A holding valve at one end of a cylinder needs a pressure signal from the other end. The pipe between them is yours.

Datum: the cylinder's axis. Both ends go into 8.2 mm sockets that open outboard, and are welded there.

- Valve end: socket bottom 42 mm outboard and 37 mm below the axis, 11 mm deep.
- Port end, 536 mm further along: socket bottom 13 mm outboard and 76 mm below, 4.5 mm deep.
- The barrel between them is 130 mm across. A frame plate stands 89 mm outboard of the axis.

It carries 350 bar and hardly any flow. Stones may get in from below, and the cylinder swings with the jaws. Output: 120 a year.

A hose would be one more thing to burst, and this signal decides whether the load is released. So it is a steel pipe, bent from S355 precision tube and welded at both ends.

The tube is 8 mm with a 1.5 mm wall. At 350 bar the wall bears 35 × 8 / (2 × 1.5) = 93 MPa, and the 5 mm bore is ample for a signal.

Both sockets face the same way, so the pipe is flat: two bends of 15 mm radius with a straight run between. Each leg is 28 mm to the corner. After the bend, 12 mm stays straight at the valve end, just enough to fill the 11 mm socket.

The run slants along the barrel and keeps at least 9 mm from it. That is room for paint, and the pipe still lies inside the frame plate.

The model, in CadQuery:

```python
"""Pilot pipe. Brings the opening pressure to the holding valve, and lets it release the load.

The origin is the middle of the socket's bottom at the valve end, not the cylinder's axis.
y points outboard, and x toward the port end, slanting down along the barrel.
"""

from math import hypot
import cadquery as cq

CAP_L = 56
CAP_PORT_AT = 30
TUBE_PORT_AT = 510
PILOT_DEPTH = 25
PIPE_D, PIPE_WALL, PIPE_R, PIPE_LEG, PIPE_CAP_SEAT, PIPE_BOSS_SEAT = 8, 1.5, 15, 28, 42, (13, 14)
PIPE_DROP, PIPE_BACK = PILOT_DEPTH + PIPE_BOSS_SEAT[1], CAP_L - CAP_PORT_AT + TUBE_PORT_AT
PIPE_RUN, PIPE_FOOT = hypot(PIPE_DROP, PIPE_BACK), PIPE_BOSS_SEAT[0] - PIPE_CAP_SEAT
PIPE_LINE = [(0, 0), (0, PIPE_LEG), (PIPE_RUN, PIPE_FOOT + PIPE_LEG), (PIPE_RUN, PIPE_FOOT)]

path = cq.Wire.makePolygon([cq.Vector(x, y, 0) for x, y in PIPE_LINE]).fillet(PIPE_R)

pipe = (
    cq.Workplane("XZ")
    .circle(PIPE_D / 2)
    .circle(PIPE_D / 2 - PIPE_WALL)
    .sweep(path)
)

result = pipe
```
